When the toes of a prosthetic foot bend up, by as much as 65 degrees, a 1.5 mm HMPE cord under 400 N, and 1.1 kN at worst, has to bend with them thousands of times a day without wearing, and this part guides it inside a nylon link. Seen from the foot's 6 mm cross shaft, the cord arrives nearly level with its centre 14 mm below, the toe joint turns about a point 8.8 mm behind and 10.5 mm below, and a 2.5 mm screw crosses 5.5 mm behind and 11 mm below; both pass through the link and may hold the part. The slot for it is 2.4 mm wide, water and fine grit get in, and 100 are needed a year.

The curve comes first. Its radius is 6 mm, so the cord bends round eight times its own diameter. The arc runs on for 65 degrees from its lowest point, which covers the whole rise of the toes.

The cord presses on it with 400 / (6 × 1.5) = 44 MPa, and with 122 MPa at 1.1 kN. Nylon would creep under that, so the curve is a separate aluminium plate. Hard anodising resists the grit, and tumbling beforehand smooths the rim for the cord.

The plate is 2.2 mm thick, wider than the cord and free in its slot. It hangs on the shaft by a 6.3 mm hole and is kept from turning by the screw in a 2.7 mm hole. The eye round the shaft has a 1.45 mm wall. As a flat plate with one outline and two holes, it is quickly milled, then turned over and faced to thickness.

The part in build123d (millimetres):

```python
"""Tendon saddle."""

import functools
import math
from build123d import *

BALL_SPAN = 15
ROLLER_DROP = 2  # the joint behind the ball link lies lower, and opens upward
LINK_SCREW_HOLE = 2.7
TENDON_D = 1.5
SLOT_ROOF = -2.3
LOW_TENDON_Z = SLOT_ROOF - TENDON_D / 2
SADDLE_R, SADDLE_X, SADDLE_T, SADDLE_EYE_R = 6, 16.8, 2.2, 4.6  # the ball joint winds the tendon round a metal saddle, eight cord diameters across
SADDLE = SADDLE_X, LOW_TENDON_Z - ROLLER_DROP + TENDON_D / 2 + SADDLE_R
BALL_SHAFT = (9.5, 9)  # from the ball link's front screw
SHAFT_HOLE = 6.3  # in the saddle, for the 6 mm shaft


def polar(centre, r, angle):
    return centre[0] + r * math.cos(math.radians(angle)), centre[1] + r * math.sin(math.radians(angle))


def bearing(a, b):
    return math.degrees(math.atan2(b[1] - a[1], b[0] - a[0]))


def roller(centre, r):
    """A circle that an outline wraps round; with a negative radius it lies outside the outline."""
    return *centre, r, "wrapped"


def tangent(a, ra, b, rb):
    """The slope of the line that touches two circles, which lie to its left if their radii are positive."""
    return bearing(a, b) + math.degrees(math.asin((ra - rb) / math.dist(a[:2], b[:2])))


def outline(*corners):
    """A closed profile through sharp corners (x, z), rounded corners (x, z, radius) and rollers."""
    pairs = list(zip(corners, corners[1:] + corners[:1]))
    sense = math.copysign(1, sum(a[0] * b[1] - a[1] * b[0] for a, b in pairs))
    radius = lambda c: sense * c[2] if len(c) == 4 else 0
    slopes, bends = [tangent(a, radius(a), b, radius(b)) for a, b in pairs], []
    for c, come, go in zip(corners, slopes[-1:] + slopes, slopes):
        if r := radius(c):
            turn = (go - come) % math.copysign(360, r)
            bends.append([polar(c, r, come + turn * k / 2 - 90) for k in range(3)])
        elif len(c) == 3:
            turn = (go - come + 180) % 360 - 180
            r = math.copysign(c[2], turn)
            centre = polar(c, r / math.cos(math.radians(turn / 2)), come + turn / 2 + 90)
            bends.append([polar(centre, r, come + turn * k / 2 - 90) for k in range(3)])
        else:
            bends.append([c])
    with BuildSketch() as sketch:
        with BuildLine():
            for bend, following in zip(bends, bends[1:] + bends[:1]):
                if len(bend) == 3:
                    ThreePointArc(*bend)
                Line(bend[-1], following[0])
        make_face()
    return sketch.sketch


def prism(sketch, y0, y1, mode=Mode.ADD):
    """Extrudes a side-view sketch from y0 to y1."""
    extrude(Plane.XZ.offset(-y0) * sketch, amount=y1 - y0, dir=(0, 1, 0), mode=mode)


def rod_y(centres, y0, y1, d, mode=Mode.SUBTRACT):
    with Locations(*[Pos(x, (y0 + y1) / 2, z) * Rot(90, 0, 0) for x, z in centres]):
        Cylinder(d / 2, abs(y1 - y0), mode=mode)


BALL_SCREWS = ((0, 0), (BALL_SPAN, -ROLLER_DROP))


def tendon_saddle_profile(play=0):
    """It hangs on the ball shaft and on the ball link's rear screw."""
    with BuildSketch() as sketch:
        add(outline(roller(BALL_SHAFT, SADDLE_EYE_R), roller(BALL_SCREWS[1], LINK_SCREW_HOLE / 2 + 0.8), roller(SADDLE, SADDLE_R), (*polar(SADDLE, SADDLE_R + 0.1, -14), 0.6), (14.4, 4, 3)))
        if play:
            offset(amount=play)
    return sketch.sketch


@functools.cache
def make_tendon_saddle():
    with BuildPart() as part:
        prism(tendon_saddle_profile(), -SADDLE_T / 2, SADDLE_T / 2)
        rod_y([BALL_SHAFT], -SADDLE_T, SADDLE_T, SHAFT_HOLE)
        rod_y([BALL_SCREWS[1]], -SADDLE_T, SADDLE_T, LINK_SCREW_HOLE)
    return part.part


result = make_tendon_saddle()
```
